A square vacuum chamber has two stiffening rings round its outside. Each ring is welded up from four equal pieces and stitch-welded to the chamber's walls; this is one piece.

- Chamber: 317 mm square outside, corner radius 15 mm, wall 6 mm, inside width 305 mm.
- The rings' front faces lie 76 and 380 mm behind the mouth. Plate heaters cover the walls from 96 to 366 mm.
- Full vacuum puts about 3.5 kN on each side of a ring, most of it near mid-side.
- The wall reaches 300 °C. Keep a factor of 1.5 on yield.
- At the lower corners an M6 bolt joins a leg to the ring, 168 mm from both centre planes of the chamber, and carries 330 N.
- Insulation 50 mm thick goes round the ring, inside cabinet walls 258 mm from the centre.
- The pieces go on from outside and must take up the shell's tolerance.
- Eight per oven, 2,400 a year.

Each piece is an L round one corner, 25 mm high and 6 mm thick, laser-cut from 304 plate. There is no folding. L shapes nest on the sheet, where a whole ring would waste its middle.

At 300 °C the steel yields at about 130 MPa, so 87 MPa is allowed. With the corners clamping each side, the moment is about 3,500 × 305 / 10 = 107 N·m. I count a 60 mm strip of wall as working with the rib, which gives a modulus of 1,460 mm³ and 73 MPa. A rib 20 mm high would have 1,030 mm³ and see 104 MPa.

The joints fall at mid-side, where the moment is lower than at the corners. Their butt welds also take up the shell's tolerance. Ends that reached the chamber's centre planes would do so only on a shell that is too large; on one that is too small they would meet before the pieces bed. So both ends stop 1 mm short of those planes, which leaves a gap of 2 mm for each weld. It closes only on a shell 2 mm too narrow.

The inner corner has a radius of 14 mm against the shell's 15, so the piece beds on the flats. An 8 mm hole leaves the M6 bolt 1 mm all round. Every piece has it, so all eight are alike.

The part in build123d (millimetres):

```python
"""Chamber rib."""

from build123d import *

BORE = 305
WALL = 6
CORNER = 9
PLATE = 6
SHELL = BORE + 2 * WALL
RING = SHELL + 50
RIB_HOLE = 8
BUTT_GAP = 2  # between the ends of two pieces, on a shell of nominal size
LEG_Y = 168
CUT = Mode.SUBTRACT


def quarter_ring(t):
    """Four are laid onto the shell's corners from outside; the butt welds in the gaps between them take up its tolerance."""
    with BuildPart() as p:
        with BuildSketch():
            RectangleRounded(RING, RING, 5)
            RectangleRounded(SHELL, SHELL, CORNER + WALL - 1, mode=CUT)
            with Locations((BUTT_GAP / 2, BUTT_GAP / 2)):
                Rectangle(RING, RING, align=Align.MIN, mode=Mode.INTERSECT)
        extrude(amount=t)
    return p.part


with BuildPart() as p:
    add(quarter_ring(PLATE))
    with Locations((LEG_Y, LEG_Y)):  # for the welding jig, and then for a leg
        Hole(RIB_HOLE / 2)

result = p.part
```
